- Lies under the screw heads that hold a robot's upper arm to its shoulder reducer, and protects the arm's hub.
- Hub: cast aluminium that may be pressed to about 200 MPa, with a flat, round recess of Ø184.
- Twelve M12 screws, class 12.9, each tightened to about 60 kN; heads Ø18. Datum: the hub's axis. The screws stand on Ø120 in three groups, centred at 0°, 120° and 240°, with four screws 21° apart in each.
- A grease plug in the hub's centre must stay within reach of a hexagon key.
- The joint passes 3,000 N m at peak, reversing.
- Indoors, in dust.
- Quantity: 200 a year.

Straight on the aluminium, a head would press with 60,000 / (π/4 × (18² − 13.5²)) ≈ 540 MPa. The hub would creep and the screws would lose their preload.

Separate washers are possible, but the screws stand only 22 mm apart, so washers could hardly be wider than the heads. One ring under all twelve has about 8,800 mm² of contact. That brings the average to 720,000 / 8,800 ≈ 82 MPa. The hub bears more near the heads, because 57° of ring between the groups has no screw, and 6 mm of steel spreads a head's force only to about 18 + 2 × 6 × tan 30° ≈ 25 mm. There the pressure is 60,000 / (π/4 × (25² − 13.5²)) ≈ 170 MPa, and about 185 MPa at the inner screws of each group, whose circles overlap their neighbours'. This is within the 200 MPa, but with little to spare, so the ring must not be thinner.

The ring itself must bear the 540 MPa under the heads. This is too much for S235, so it is C45. It is laser-cut from 6 mm plate and tumbled, because a burr would dig into the hub.

Ø148 outside and Ø92 inside leave 14 mm either side of the screw circle, stay within the recess and keep the grease plug open. The holes are 13.5 mm.

The part in FreeCAD (millimetres):

```python
"""J2 pressure ring."""

import math
import FreeCAD as App
import Part
from FreeCAD import Vector

CLEAR = {3: 3.4, 4: 4.5, 5: 5.5, 6: 6.6, 8: 9, 10: 11, 12: 13.5, 16: 17.5}


def polar(radius, angle):
    return radius * math.cos(math.radians(angle)), radius * math.sin(math.radians(angle))


def groups(pcd, count, step):
    """Three groups of holes between a cycloidal reducer's crankshafts."""
    return [polar(pcd / 2, 120 * g + step * (k - (count - 1) / 2)) for g in range(3) for k in range(count)]


def disc(d, thickness, *patterns):
    """With round holes: each pattern is (diameter, places)."""
    blank = Part.makeCylinder(d / 2, thickness)
    holes = [Part.makeCylinder(hole / 2, thickness + 2, Vector(x, y, -1))
             for hole, places in patterns for x, y in places]
    return blank.cut(holes)


out_bolts = groups(120, 4, 21)
out_screw = 12

RING_T = 6

pcd, width = 2 * math.hypot(*out_bolts[0]), 2 * out_screw + 4

result = disc(pcd + width, RING_T, (pcd - width, [(0, 0)]), (CLEAR[out_screw], out_bolts))
Part.show(result)
```
